The rod of a shear cylinder pushes a ball-ended pin, and the pin tilts as the blade beam swings. This insert sits between them and is the part meant to wear.

Requirements, measured from the floor of its pocket in the rod's end:
- Pocket: 68 mm across, 30 mm deep, in steel with only 6 mm of wall round it.
- Ball: radius 32 mm, centre at 44 mm.
- Thrust: 237 kN at worst, 204 kN in a full cut.
- Tilt: 3 degrees each way under load.
- Grease: from a nipple in the rod's side, at 21 mm. The insert may be pressed in at any angle.
- It must stay put when the ball is taken away, yet come out with hand tools.
- 200 a year.

Wear under 237 kN calls for a hard socket on a tough body, so it is 42CrMo4: turned, with the socket induction-hardened and ground.

The socket is 18 mm deep and 57.5 mm across its mouth. That gives 2,600 mm² and 91 N/mm² at worst, before the grooves and the centre hole are taken off. Under the ball 12 mm of steel remains.

The outside is 68.045 mm, a light press fit that spares the thin wall; the pocket's floor carries the thrust.

A channel round the outside at 21 mm meets the nipple at any angle. A 3 mm hole leads from it to a ring groove in the socket, and a cross of grooves spreads the grease over the middle.

The centre hole vents the pocket during pressing. Its last 9 mm are tapped M8, so a screw turned against the pocket's floor jacks a worn seat out.

The model, in build123d:

```python
"""Ball seat."""

from math import cos, radians, sin
from build123d import *

EDGE = 1
M8 = 8
SEAT_D, SEAT_L, PRESS, BALL_R, BALL_DEPTH = 68, 30, 0.045, 32, 18  # a light fit: the pocket's floor takes the thrust
SEAT_HOLE, JACK_L = 8.5, 9  # an M8 screw in the centre hole jacks a worn seat out
FEED_Z, FEED_D, CHANNEL_D, CHANNEL_W = 21, 3, 65, 5
GROOVE_W, GROOVE_ANGLE, RING_DEPTH, CROSS_DEPTH = 2.5, 45, 1, 0.8
BALL_Z = SEAT_L - BALL_DEPTH + BALL_R
RING_PATH, CROSS_PATH = BALL_R + RING_DEPTH - GROOVE_W / 2, BALL_R + CROSS_DEPTH - GROOVE_W / 2


def section(*points):
    """Half section (radius, z) of a round piece, to be revolved."""
    with BuildSketch(Plane.XZ) as half:
        Polygon(*points, align=None)
    return half.sketch


r, angle = (SEAT_D + PRESS) / 2, radians(GROOVE_ANGLE)
with BuildPart() as groove:
    with BuildLine(Plane.XZ) as path:
        CenterArc((0, BALL_Z), CROSS_PATH, -90 - GROOVE_ANGLE, 2 * GROOVE_ANGLE)
    with BuildSketch(Plane(path.line @ 0, z_dir=path.line % 0)):
        Circle(GROOVE_W / 2)
    sweep()
with BuildPart() as seat:
    revolve(section((0, 0), (r - EDGE, 0), (r, 2 * EDGE), (r, SEAT_L), (0, SEAT_L)))
    with Locations((0, 0, FEED_Z)):
        Torus((CHANNEL_D + CHANNEL_W) / 2, CHANNEL_W / 2, mode=Mode.SUBTRACT)
    with Locations((0, 0, BALL_Z)):
        Sphere(BALL_R, rotation=(0, 0, 45), mode=Mode.SUBTRACT)
    with Locations((0, 0, SEAT_L)):
        CounterBoreHole(M8 / 2, SEAT_HOLE / 2, SEAT_L - JACK_L)
    with Locations((0, 0, BALL_Z - RING_PATH * cos(angle))):  # grease grooves: a ring, and a cross that ends in it
        Torus(RING_PATH * sin(angle), GROOVE_W / 2, rotation=(0, 0, 45), mode=Mode.SUBTRACT)
    with PolarLocations(0, 2, angular_range=180):
        add(groove.part, mode=Mode.SUBTRACT)
    with Locations(Pos(0, -r, FEED_Z) * Rot(90, 0, 0)):
        Hole(FEED_D / 2, r / 2)

result = seat.part
```
